- The gimbal arms of a drone's camera are screwed to flat motor faces. The screws have play, so something else must centre each motor on its arm.
- Datum: the arm's outer face. The arm is 14 mm thick there, with a reamed 10 mm bore.
- The motor lies against the far face. Its hollow shaft has a 10 H7 bore in line with the arm's.
- Four M3 screw heads, 5.7 mm across, sit on the outer face at 12 mm radius.
- A bundle of thin leads passes through the arm's bore to a slip ring, which sits in the motor's shaft from about 4 mm below its face. The leads must not chafe.
- The motor must come off without disturbing the centring in the arm.
- Load: light, since the screws carry the camera. 160 a year.

A plastic bush can do both jobs: centre the motor and line the sharp metal bore for the leads. Acetal turns cleanly to close sizes and is slippery against cable.

The bush stays in the arm and lets go of the motor, so it has two diameters. Through the arm it is 10.06 mm, a light press in the reamed bore. Beyond it a 3 mm nose of 9.95 mm enters the motor's shaft with 0.05 mm of play, and ends about 1 mm short of the slip ring. A short taper between them leads the press fit in.

A flange, 14 mm across and 1 mm thick, stops it at the outer face. It clears the screw heads by about 2 mm.

The bore is 8 mm, as wide as I dare: the nose keeps a wall of almost 1 mm, enough because it only locates. The flange's mouth is chamfered where the leads bend out.

CAD program (FreeCAD, mm):

```python
"""Yoke pilot."""

import FreeCAD as App
import Part
from FreeCAD import Vector

LEAD_IN = 0.5
RUNNING_PLAY = 0.05
DRIVE_BORE = 10
PILOT_BORE, PILOT_NOSE, PILOT_PRESS, PILOT_FLANGE_D, PILOT_FLANGE_T = 8, 3, 0.06, 14, 1
YOKE_DEPTH = 14


def half_section(*points):
    """The half section (radius, z) of a round piece."""
    corners = [Vector(r, 0, z) for r, z in points]
    return Part.Face(Part.makePolygon(corners + corners[:1]))


wall = YOKE_DEPTH

seat, nose, bore, end = (DRIVE_BORE + PILOT_PRESS) / 2, (DRIVE_BORE - RUNNING_PLAY) / 2, PILOT_BORE / 2, -wall - PILOT_NOSE
section = half_section((bore, end), (nose - 0.3, end), (nose, end + 0.3), (nose, LEAD_IN - wall), (seat, 2 * LEAD_IN - wall), (seat, 0), (PILOT_FLANGE_D / 2, 0),
                       (PILOT_FLANGE_D / 2, PILOT_FLANGE_T), (bore + LEAD_IN, PILOT_FLANGE_T), (bore, PILOT_FLANGE_T - LEAD_IN))
pilot = section.revolve(Vector(0, 0, 0), Vector(0, 0, 1), 360)

result = pilot
Part.show(result)
```
